A sensor in each fork tip needs its lead protected along the inside of a hollow fork. Datum: the fork's centreline, the underside of its top plate, and the carriage's front face.

The lead is 4 mm thick, with an M8 plug about 10 mm across that must pass for repairs. It leaves the heel 35 mm ahead of the carriage, 66 to one side and 46 below the top plate. At 1,060 ahead it must have come back to the centreline. When the fork is down, a leg fills the space up to 55 mm from the centreline and to within 6 mm of the top plate. The top plate is flat out to 70 mm, where its bend begins.

Splinters and grit get in from below. Two forks a truck, 400 pieces a year.

The plug sets the bore and the leg sets the outside. Precision steel tube of 14 x 1.5 has an 11 mm bore, so a damaged lead can be pulled out and replaced without cutting its plug off.

Placed 66 mm from the centreline, it lies against the flat of the top plate and clears the leg by 4 mm. It is S235, so it can be stitch-welded to the fork, and it shields the lead from splinters better than clips would.

It is sawn to 870 mm and runs from 110 to 980 ahead of the carriage. That leaves 75 mm at the heel for the lead to rise, and 80 mm at the tip for it to swing over to the middle.

The part in build123d (millimetres):

```python
"""Fork conduit.

Z runs along the tube's own axis toward the fork's tip, from the heel end at Z = 0. That end lies 110 ahead of the carriage's front face,
and the axis 66 from the fork's centreline and 7 below the underside of its top plate.
"""

from build123d import *

CONDUIT, CONDUIT_X = (14, 1.5), (110, 980)  # outside and wall of the tubes that carry the tip sensors' cables; an M8 plug passes


def half_section(*points):
    """A face through (radius, z) points, to be revolved about Z."""
    with BuildSketch(Plane.XZ) as section:
        with BuildLine():
            Polyline(*points, close=True)
        make_face()
    return section.sketch


def stepped(*steps, inside=0):
    """The half section of a shaft or sleeve from (diameter, from z, to z) steps."""
    return half_section((inside / 2, steps[0][1]), *[(d / 2, z) for d, *span in steps for z in span], (inside / 2, steps[-1][2]))


length = CONDUIT_X[1] - CONDUIT_X[0]

outside, wall = CONDUIT
with BuildPart() as tube:
    revolve(stepped((outside, 0, length), inside=outside - 2 * wall), Axis.Z)

result = tube.part
```
